The front of a gantry's beam has two slots, through which the carriage reaches out. Between them a cover hides the screw and the cable chain. Datum: the beam's middle plane, halfway between the uprights, halfway between the slots.

What surrounds it:
- uprights' inner faces at 619 mm left and right, with M4 threads 69.5 mm ahead of the datum, 45 mm up and down
- the carriage's lower arm, passing with its top 80 mm down
- its upper arm, passing with its underside 82 mm up
- a post that joins the two arms behind the cover, its front face 75 mm ahead
- the camera head, bolted to the front ends of both arms and sweeping past 110 mm ahead

Nothing supports the cover between the uprights. A push of 50 N in the middle must not bring it into contact with anything that moves. It has to come off from the front for service, and is wiped like all clean-room surfaces. 60 a year.

A flat sheet over 1.24 m would flap, so depth has to come from flanges. The piece is 1.5 mm DC01, laser-cut and bent into a shallow tray, then powder-coated.

Its face stands 105.5 mm ahead, 4.5 mm behind the passing head, and is 154 mm high: 3 mm clear of the lower arm and 5 mm of the upper. Along top and bottom run 25 mm flanges. They end 5.5 mm in front of the travelling post, which is what limits them. With them I is about 11,700 mm⁴, and 50 N in the middle bends the strip 0.8 mm. The flat sheet alone would be some 270 times softer.

At the ends the post never comes by, so tabs 45 mm deep turn back along the uprights and take two screws each. The strip is made 1.6 mm shorter than the gap. At each screw a 0.8 mm washer behind the tab fills the rest, so the bends' tolerance doesn't strain the uprights.

Arms, post and head close a ring round the strip, and its screw heads lie hidden behind the face. So it comes off to the front only after the beam's top cover, which opens the way to the screws from above, and the camera head.

CAD program (build123d, mm):

```python
"""Middle strip. The origin lies in its front face, 105.5 mm ahead of the brief's datum; x points ahead, y along the beam, z up."""

import math
from collections import defaultdict, namedtuple
from functools import cache
from build123d import *

SIDES = (-1, 1)
SHEET = 1.5
LEAD_IN = 0.5
PITCH = {2.5: 0.45, 3: 0.5, 4: 0.7, 5: 0.8, 6: 1, 8: 1.25, 12: 1.75, 20: 2.5}
CLEARANCE = {2.5: 2.9, 3: 3.4, 4: 4.5, 5: 5.5, 6: 6.6, 8: 9}
COUNTERBORE = {2.5: 5, 3: 6, 4: 8, 5: 10, 6: 11, 8: 14}
DRILL_POINT = 140
BRIDGE_X = -244
SHIM = 0.8
SPAN = 1238
BEAM_W = 208
LOWER_SLOT = (975, 1004)
UPPER_SLOT = (1158, 1180)
BEAM_FACE = BEAM_W / 2 + SHEET


def facing(at, z, x=None):
    """A place whose z axis points along z."""
    return Location(Plane(origin=at, z_dir=z, x_dir=x))


def row(count, pitch):
    return [(k - (count - 1) / 2) * pitch for k in range(count)]


def size(span):
    return span[1] - span[0]


BRIDGE = Pos(BRIDGE_X, 0, 0)
MIDDLE_STRIP = BRIDGE * Pos(BEAM_FACE, 0, (LOWER_SLOT[1] + UPPER_SLOT[0]) / 2)
Fastening = namedtuple("Fastening", "d length grip faces copies")
STANDARDS = {"Cap screw": "ISO4762 M", "Button screw": "ISO7380 M", "Set screw": "ISO4026 M", "Dowel": "ISO2338 "}
CAP, BUTTON_HEAD, SET, DOWEL = STANDARDS
FITTED = defaultdict(list)


def fastener_name(kind, d, length):
    return f"{kind} {'' if kind == DOWEL else 'M'}{d}x{length}" if kind in STANDARDS else kind


def fastening(kind, d, length, grip, frames, way, points):
    """A pattern of like screws. Each point lies on the tapped face; the head bears grip further along way."""
    faces = [frame * facing((*p, 0)[:3], way) for frame in (frames if isinstance(frames, list) else [frames]) for p in points]
    seats = FITTED[fastener_name(kind, d, length)]
    copies = [f"{fastener_name(kind, d, length)}-{len(seats) + k + 1}" for k in range(len(faces))]
    seats += [face * Pos(0, 0, grip - length * (kind == DOWEL)) for face in faces]
    return Fastening(d, length, grip, faces, copies)


def both_ends(kind, d, length, grip, inward, points, span=SPAN):
    """The same screws at each upright, from outside or from inside."""
    return {j: fastening(kind, d, length, grip, BRIDGE, (0, -j if inward else j, 0), [(x, j * span / 2, z) for x, z in points]) for j in SIDES}


MIDDLE_SCREWS = both_ends(BUTTON_HEAD, 4, 8, SHEET + SHIM, True, [(BEAM_FACE - 36, MIDDLE_STRIP.position.Z + z) for z in row(2, 90)])
CUT = Mode.SUBTRACT
HANGING = (Align.CENTER, Align.CENTER, Align.MAX)
Bore = namedtuple("Bore", "kind mouth d depth through")


def ends(span):
    """From and to; a plain number is a width about the middle."""
    return sorted(span) if isinstance(span, tuple) else (-span / 2, span / 2)


def rod(d, z, mode=Mode.ADD):
    with Locations((0, 0, ends(z)[1])):
        Cylinder(d / 2, size(ends(z)), align=HANGING, mode=mode)


def outline(*points):
    """A closed sketch through (x, y), or (x, y, radius) at a round corner."""
    turn = sum(a[0] * b[1] - a[1] * b[0] for a, b in zip(points, points[1:] + points[:1]))
    with BuildSketch() as sketch:
        Polygon(*[p[:2] for p in points[::1 if turn > 0 else -1]], align=None)
        for x, y, r in (p for p in points if len(p) > 2):
            fillet(sketch.vertices().sort_by_distance((x, y, 0))[0], r)
    return sketch.sketch


def folded(t, *points):
    """The section of a bent sheet that lies left of the line through the points; a third number is an inside radius other than t."""
    line = [Vector(*p[:2]) for p in points]
    lefts = [Vector(0, 0, 1).cross(b - a).normalized() for a, b in zip(line, line[1:])]
    this, other = [tuple(line[0])[:2]], [tuple(line[0] + lefts[0] * t)[:2]]
    for point, at, a, b in zip(points[1:], line[1:], lefts, lefts[1:]):
        r, outside = (*point, t)[2], a.cross(b).Z > 0
        mitre = at + (a + b) * (t / (1 + a.dot(b)))
        this.append((at.X, at.Y, r + t * outside))
        other.append((mitre.X, mitre.Y, r + t * (not outside)))
    return outline(*this, tuple(line[-1])[:2], tuple(line[-1] + lefts[-1] * t)[:2], *other[::-1])


def prism(sketch, axis, span, mode=Mode.ADD):
    """Extrudes a sketch in (y, z), (x, z) or (x, y) along the third axis."""
    low, high = ends(span)
    plane = {"x": Plane.YZ.offset(low), "y": Plane.XZ.offset(-high), "z": Plane.XY.offset(low)}[axis]
    extrude(plane * sketch, high - low, dir=plane.z_dir, mode=mode)


def metal_under(part, face):
    """The stretches of metal along a hole's axis, as depths under its face."""
    axis = Axis(face.position, -Plane(face).z_dir)
    depths = sorted({round((p - axis.position).dot(axis.direction), 3) for p, _ in part.find_intersection_points(axis)})
    return list(zip(depths[::2], depths[1::2]))


def pilot(hole):
    """Diameter and full depth of the drill that goes ahead of a tap or reamer."""
    return (round(hole.d - PITCH[hole.d], 2), hole.depth + 2 * PITCH[hole.d]) if hole.kind == "tap" else (hole.d - 0.2, hole.depth)


def point_of(d):
    return d / 2 / math.tan(math.radians(DRILL_POINT / 2))


def holes(builder, places, clear=(), tapped=(), reamed=(), more=(), play=0):
    """Drills a piece for its fastenings: clearance holes, counterbored where the head lies in the metal, threads and dowel holes. The piece keeps their list."""
    part, found = builder.part, {}
    box = part.bounding_box()
    for kind, sets in (("clear", clear), ("tap", tapped), ("ream", reamed)):
        for f, face in ((f, at.inverse() * face) for at in (places if isinstance(places, list) else [places]) for f in sets for face in f.faces):
            if any(v < a - f.length or v > b + f.length for v, a, b in zip(face.position, box.min, box.max)):
                continue
            low, high = {"clear": (-f.grip, 0), "tap": (0, 0.5), "ream": (-f.grip, f.length - f.grip)}[kind]
            metal = [s for s in metal_under(part, face) if s[0] < high - 0.01 and s[1] > low + 0.01]
            if not metal:
                continue
            top, bottom, made = metal[0][0], metal[-1][1], []
            if kind == "clear":
                if top < low - 0.01:
                    made.append(Bore("sink", face * Pos(0, 0, -top), COUNTERBORE[f.d], low - top, False))
                made.append(Bore("clear", face * Pos(0, 0, -top), CLEARANCE[f.d] + play, bottom - top, True))
            elif kind == "tap":
                depth = math.ceil(f.length - f.grip + 1.5 * PITCH[f.d])
                through = depth + 2 * PITCH[f.d] + point_of(f.d) + 1 > bottom
                made.append(Bore("tap", face, f.d, bottom if through else depth, through))
            elif bottom > 0.01:
                made.append(Bore("ream", face, f.d, high, False))
            elif top > low - 0.01:
                made.append(Bore("ream", face * Pos(0, 0, -top), f.d, -top, True))
            else:
                made.append(Bore("ream", face * Rot(180, 0, 0), f.d, f.grip + 2, False))
            found[kind, tuple(round(v, 1) for v in face.position)] = made
    listed, alike = [*more, *(hole for made in found.values() for hole in made)], defaultdict(list)
    for hole in listed:
        alike[hole._replace(mouth=None)].append(hole.mouth)
    for hole, mouths in alike.items():
        with Locations(*mouths):
            rod(hole.d, (-hole.depth - 0.5 * hole.through, 0), CUT)
            if hole.kind in ("tap", "ream") and not hole.through:
                d, depth = pilot(hole)
                rod(d, (-depth, 0), CUT)
                with Locations((0, 0, -depth)):
                    Cone(0, d / 2, point_of(d), align=HANGING, mode=CUT)
            if hole.kind in ("seat", "ream"):
                Cone(hole.d / 2, hole.d / 2 + LEAD_IN, LEAD_IN, align=HANGING, mode=CUT)
    builder.part.holes = listed


@cache
def make_middle_strip():
    with BuildPart() as p:
        half, end = (UPPER_SLOT[0] - LOWER_SLOT[1]) / 2, SPAN / 2 - SHIM
        prism(folded(SHEET, (-25, -half), (0, -half), (0, half), (-25, half)), "y", SPAN - 10)
        prism(folded(SHEET, (-45, -end), (0, -end), (0, end), (-45, end)), "z", 2 * half - 8)
        holes(p, MIDDLE_STRIP, clear=MIDDLE_SCREWS.values(), play=1)
    return p.part


result = make_middle_strip()
```
